Design the 400 long body of a servo motor cooled by still air, IP65; 1,500 a year. Datum: front joint face and shaft axis; 0° far side, 90° top.

- Both ends take a 175.92 register, 8.5 long, with an O-ring, and four M8 on a 199 circle: front 57.5, 147.5, 237.5, 327.5°; rear 32.5, 147.5, 212.5, 327.5°. Each end has a 5 mm dowel, 44 to the far side and 85 below the axis.
- A steel stator, 170 ±0.06, sits from 55 to 235 with a 4 mm round key at its bottom. It passes on 140 N m and 270 W.
- On top, centred at 374: a 44 x 118 gasket, four M5 at ±11.5 along and ±49.5 across, an earth M5 47.5 to the far side, and a 30 x 64 lead opening.
- M8 lifting eye on top at 277, 53 to the near side.
- Gearbox bolts on a 265 circle, on the diagonals, need socket room.

The section is constant and heat must get out, so I extrude it in 6063-T6 and machine the fits. It is a cross, 190 over 126 wide flats. The arms hold the M8 threads outside the register, and the rebates leave 30.7 from each gearbox bolt to the nearest arm.

The stator seat is bored to 169.75. Warmed by 130 K, it opens by about 0.5 and the stack drops in; cold, it grips by 0.25. The raw bore stays at 166 behind the stack and forms a shoulder of nearly 2. A relief bore of 170.6 in front lets the stack pass freely to its seat. The extruded groove for the key ends at the 176 registers, which cut it away, so the O-rings seal on full rounds.

Above the bore's middle the wall is only about 10. At 53 off the centre line it is about 28, which takes the eye's 16 of thread. The eye's 20 collar needs a flat seat, but on the plain flat the groove 46 off the centre line would run under it, 5.3 wide and 1 deep. So the eye's hole has a spot face 22 wide and 1.2 deep, which takes the groove out there; the thread starts at its floor, so the eye's 13 long shank still has all 16.

Each flat has shallow lengthwise grooves. They stay clear of the gasket, so it seals on a plain face.

The model, in build123d:

```python
"""Housing, built with z = 0 at the front joint face and z along the shaft, x to the far side and y up.

The constants for places along the shaft (HOUSING_X, STACK_X, RELIEF_TO, GROOVE_RUNS, EYE_X, BOX_X and the like)
count from the motor's mounting face, 20 in front of that joint face.
"""

import math
from build123d import *

PITCH = {3: 0.5, 4: 0.7, 5: 0.8, 6: 1.0, 8: 1.25, 12: 1.75}  # ISO coarse threads
POINT = math.tan(math.radians(31))  # height of a 118 degree drill point over its radius
FLANGE_T = 20
BODY_W, FLAT_W, REBATE_R, EDGE_R = 190, 126, 10, 2
HOUSING_X = FLANGE_T
SHIELD_X = 420
HOUSING_L = SHIELD_X - HOUSING_X
GROOVES, GROOVE_PITCH, GROOVE_R, GROOVE_DEPTH = 5, 23, 3.969, 1
GROOVE_RUNS, GROOVE_RUNOUT_R = ((HOUSING_X, 40), (125, 335), (415, SHIELD_X)), 300  # the last run stops short of the top flat, where the box seals
LOBE_R, LOBE_ANGLE = 99.5, 57.5
FRONT_ANGLES = [LOBE_ANGLE + 90 * k for k in range(4)]
REAR_ANGLES = [90 - LOBE_ANGLE, 90 + LOBE_ANGLE, 270 - LOBE_ANGLE, 270 + LOBE_ANGLE]
LOBE_THREAD, LOBE_DRILL = 23, 28
REGISTER_D = 176
REGISTER_DEPTH = 9
EXTRUDED_BORE, RELIEF_D, RELIEF_TO, REAR_RELIEF_X = 166, 170.6, 70, 295  # nearly 2 a side is cut from the raw bore, and is left as the stack's shoulder
DOWEL_AT = (44, -85)
DOWEL_TIGHT = 4.98
DOWEL_HOLE = 8
EYE_X, EYE_Y, EYE_THREAD, EYE_DRILL = 297, -53, 16, 20
EYE_SPOT_D, EYE_SPOT = 22, 1.2  # deeper than the groove that would run under the eye's collar
STACK_X = 75
SHEET = 0.5
SHEETS = 360
STACK_L = SHEET * SHEETS
STACK_END = STACK_X + STACK_L
STATOR_D = 170
STATOR_SHRINK = 0.25
STATOR_KEY_AT = (0, -STATOR_D / 2)
KEY_GROOVE_D = 4.6
BOX_X = 394
WINDOW, WINDOW_R = (30, 64), 7
BOX_SCREWS = [(sx * 11.5, sy * 49.5) for sx in (-1, 1) for sy in (-1, 1)]
BOX_THREAD, BOX_DRILL = 14, 18
EARTH_AT = (0, 47.5)
EARTH_THREAD = 12
EARTH_DRILL = 15


def polar(r, angle):
    return r * math.cos(math.radians(angle)), r * math.sin(math.radians(angle))


def turned_by(point, angle):
    c, s = polar(1, angle)
    return point[0] * c - point[1] * s, point[0] * s + point[1] * c


def on_circle(r, angles, z=0):
    return [(*polar(r, a), z) for a in angles]


def outline(corners, plane=Plane.XY):
    """A closed outline through corners (x, y) or (x, y, radius)."""
    with BuildSketch(plane) as sketch:
        Polygon(*[c[:2] for c in corners], align=None)
        for x, y, radius in [c for c in corners if len(c) > 2]:
            fillet(sketch.vertices().sort_by_distance((x, y, 0))[0], radius)
    return sketch.sketch


def half_section(corners):
    """The (radius, z) section of a round piece."""
    return outline(corners, Plane.XZ)


def drilled(d, depth):
    """The room of a blind drilled hole, from z = 0 downward."""
    with BuildPart() as hole:
        revolve(half_section([(0, 0), (d / 2, 0), (d / 2, -depth), (0, -depth - d / 2 * POINT)]), Axis.Z)
    return hole.part


def core_hole(d, pitch=None):
    return round(d - (pitch or PITCH[d]) + 0.001, 1)


def tapped(d, thread, depth, pitch=None):
    """The room of a blind tapped hole, from z = 0 downward."""
    r, core = d / 2, core_hole(d, pitch) / 2
    with BuildPart() as hole:
        revolve(half_section([(0, 0), (r + 0.3, 0), (r, -0.3), (r, -thread), (core, -thread), (core, -depth),
                              (0, -depth - core * POINT)]), Axis.Z)
    return hole.part


def under(z):
    """The plane of a face at height z that looks down; a place (x, y) is (x, -y) on it."""
    return Plane((0, 0, z), (1, 0, 0), (0, 0, -1))


def looking_down(places, z):
    return [Location(under(z)) * Pos(p[0], -p[1]) for p in places]


def body_corners(grow=0):
    """The cross of the housing: four flats and four rounded rebates."""
    w, f = BODY_W / 2 + grow, FLAT_W / 2 + grow
    quarter = [(w, f, EDGE_R + grow), (f, f, REBATE_R - grow), (f, w, EDGE_R + grow)]
    return [(*turned_by(c, 90 * k), c[2]) for k in range(4) for c in quarter]


def groove_offsets():
    return [(k - (GROOVES - 1) / 2) * GROOVE_PITCH for k in range(GROOVES)]


def groove_runout():
    """How far a groove's run-out reaches, and how far it rises, to clear the flat."""
    rise = GROOVE_DEPTH + 0.2
    return math.sqrt(GROOVE_RUNOUT_R ** 2 - (GROOVE_RUNOUT_R - rise) ** 2), rise


def housing_groove(start, end):
    """One groove of the flat that looks along +x; it runs out at each end that lies inside the housing's length."""
    x, sweep_angle = BODY_W / 2 - GROOVE_DEPTH + GROOVE_R, math.degrees(math.asin(groove_runout()[0] / GROOVE_RUNOUT_R))
    with BuildPart() as groove:
        for place, way in ((start, -1), (end, 1)):
            with BuildSketch(Plane.XY.offset(place - HOUSING_X)) as section, Locations((x, 0)):
                Circle(GROOVE_R)
            if HOUSING_X < place < SHIELD_X:
                revolve(section.sketch, Axis((x + GROOVE_RUNOUT_R, 0, place - HOUSING_X), (0, way, 0)), sweep_angle)
        extrude(section.sketch, start - end)
    return groove.part


def housing_mouth():
    """The lead-in and register at an end of the housing, as (radius, depth)."""
    return [(REGISTER_D / 2 + 0.7, 0), (REGISTER_D / 2, 1.5), (REGISTER_D / 2, REGISTER_DEPTH)]


def key_groove():
    """The extruded groove for the stator's key, open to the bore."""
    with BuildSketch() as groove:
        SlotCenterPoint((0, -EXTRUDED_BORE / 2), STATOR_KEY_AT, KEY_GROOVE_D)
    return groove.sketch


def housing_top(x, y):
    """A place on the top flat, with its x along the shaft."""
    return Location(Plane((y, BODY_W / 2, x - HOUSING_X), (0, 0, 1), (0, 1, 0)))


seat, relief, raw = (STATOR_D - STATOR_SHRINK) / 2, RELIEF_D / 2, EXTRUDED_BORE / 2
front, shoulder, rear = (x - HOUSING_X for x in (RELIEF_TO, STACK_END, REAR_RELIEF_X))
bore = [(0, 0), *housing_mouth(), (relief, REGISTER_DEPTH), (relief, front), (seat, front + 1),
        (seat, shoulder), (raw, shoulder), (raw, rear), (relief, rear + relief - raw),
        (relief, HOUSING_L - REGISTER_DEPTH), *[(r, HOUSING_L - depth) for r, depth in reversed(housing_mouth())], (0, HOUSING_L)]
with BuildPart() as housing:
    with BuildSketch():
        add(outline(body_corners()))
        add(key_groove(), mode=Mode.SUBTRACT)
    extrude(amount=HOUSING_L)
    revolve(half_section(bore), Axis.Z, mode=Mode.SUBTRACT)
    for run, flats in zip(GROOVE_RUNS, (4, 4, 3)):
        with PolarLocations(0, flats, 180, 90 * flats), Locations(*[(0, y) for y in groove_offsets()]):
            add(housing_groove(*run), mode=Mode.SUBTRACT)
    with Locations(*looking_down(on_circle(LOBE_R, FRONT_ANGLES), 0), *on_circle(LOBE_R, REAR_ANGLES, HOUSING_L)):
        add(tapped(8, LOBE_THREAD, LOBE_DRILL), mode=Mode.SUBTRACT)
    with Locations(*looking_down([DOWEL_AT], 0), (*DOWEL_AT, HOUSING_L)):
        add(drilled(DOWEL_TIGHT, DOWEL_HOLE), mode=Mode.SUBTRACT)
    with Locations(housing_top(EYE_X, EYE_Y) * Pos(0, 0, -EYE_SPOT)):
        Cylinder(EYE_SPOT_D / 2, 2 * EYE_SPOT, align=(Align.CENTER, Align.CENTER, Align.MIN), mode=Mode.SUBTRACT)
        add(tapped(8, EYE_THREAD, EYE_DRILL), mode=Mode.SUBTRACT)
    with Locations(*[housing_top(BOX_X + x, y) for x, y in BOX_SCREWS]):
        add(tapped(5, BOX_THREAD, BOX_DRILL), mode=Mode.SUBTRACT)
    with Locations(housing_top(BOX_X + EARTH_AT[0], EARTH_AT[1])):
        add(tapped(5, EARTH_THREAD, EARTH_DRILL), mode=Mode.SUBTRACT)
    with BuildSketch(Plane(housing_top(BOX_X, 0))):
        RectangleRounded(*WINDOW, WINDOW_R)
    extrude(amount=-BODY_W / 4, mode=Mode.SUBTRACT)

result = housing.part
```
